Two fixed gear pins in a servo need their upper ends held in an aluminium cover, which is too soft to take them directly. Design one bush for both places, 6,000 a year.

Zero is the bush's lower face, against which a steel gear thrusts lightly. The cover's ceiling is at 0.25 mm. Above it the seat is reamed to 4.00 mm (H6) up to 1.5, then left at 3.9 up to 2.0, where it ends. The hardened pin is 2.01 mm across, slides in as the cover is lowered, and ends at 1.85.

At one place a wheel 14.0 mm across turns 9.0 mm from the bush's axis and can rise to the level of its lower face. The pin pushes sideways with up to 400 N. The cover may reach 70 °C, and the bush must not come loose.

Pressing straight on the pin, 400 N would wear an aluminium hole oval, so the bush spreads it over twice the width. I turn it from 42CrMo4 bar, which needs no hardening after reaming.

The outside is 4.02 mm, held to js6. In the H6 seat it is at least 0.008 mm tight, and at 70 °C, when the aluminium has grown away by about 0.002 mm, still 0.006 mm.

The last 0.7 mm tapers by 0.3 mm a side. It starts the bush straight and narrows it for the drilled end of the seat: at 1.5 the bush is 3.85 mm across, and passes the edge of the 3.9 mm hole. With a taper of 0.6 mm it would still be 3.92 mm there, and meet that edge 0.02 mm before it is home. The first 0.3 mm is turned down to 3.5 mm, because 0.25 mm of it stands out of the ceiling: at full size it would reach the neighbouring wheel's tip circle, and now it clears it by 0.25 mm.

The bore is reamed to 2.03 mm right through, bevelled where the pin enters. Its 0.02 mm of play lets the cover go on by hand. Length is 2.0 mm, from the thrust face to the end of the seat.

The part in CadQuery (millimetres):

```python
"""Cover bush."""

import cadquery as cq

PRESS = 0.01
BUSH_PRESS = 0.02
EDGE = 0.1
PIN_SEAT = 2
PIN_D, PIN_PLAY = PIN_SEAT + PRESS, 0.02  # the pin is 0.01 oversize, to be pressed in at its lower end
PIN_BORE = PIN_D + PIN_PLAY  # reamed
BUSH_D = 4
BUSH_LENGTH = 2
BUSH_LEAD = 0.7  # long enough to pass the edge of the seat's drilled end
BUSH_TAPER = 0.3
BUSH_NOSE = 3.5, 0.3  # across and long: what stands out of the cover clears the neighbouring wheel's tips

outside = (BUSH_D + BUSH_PRESS) / 2
profile = [
    (0, 0),
    (BUSH_NOSE[0] / 2, 0),
    (BUSH_NOSE[0] / 2, BUSH_NOSE[1]),
    (outside, BUSH_NOSE[1]),
    (outside, BUSH_LENGTH - BUSH_LEAD),
    (outside - BUSH_TAPER, BUSH_LENGTH),
    (0, BUSH_LENGTH),
]

bush = (
    cq.Workplane("XZ")
    .polyline(profile)
    .close()
    .revolve(360, (0, 0, 0), (0, 1, 0))
    .faces("<Z")
    .workplane(origin=(0, 0, 0))
    .hole(PIN_BORE)
    .faces("<Z")
    .edges(cq.selectors.RadiusNthSelector(0))
    .chamfer(EDGE)
)

result = bush
```
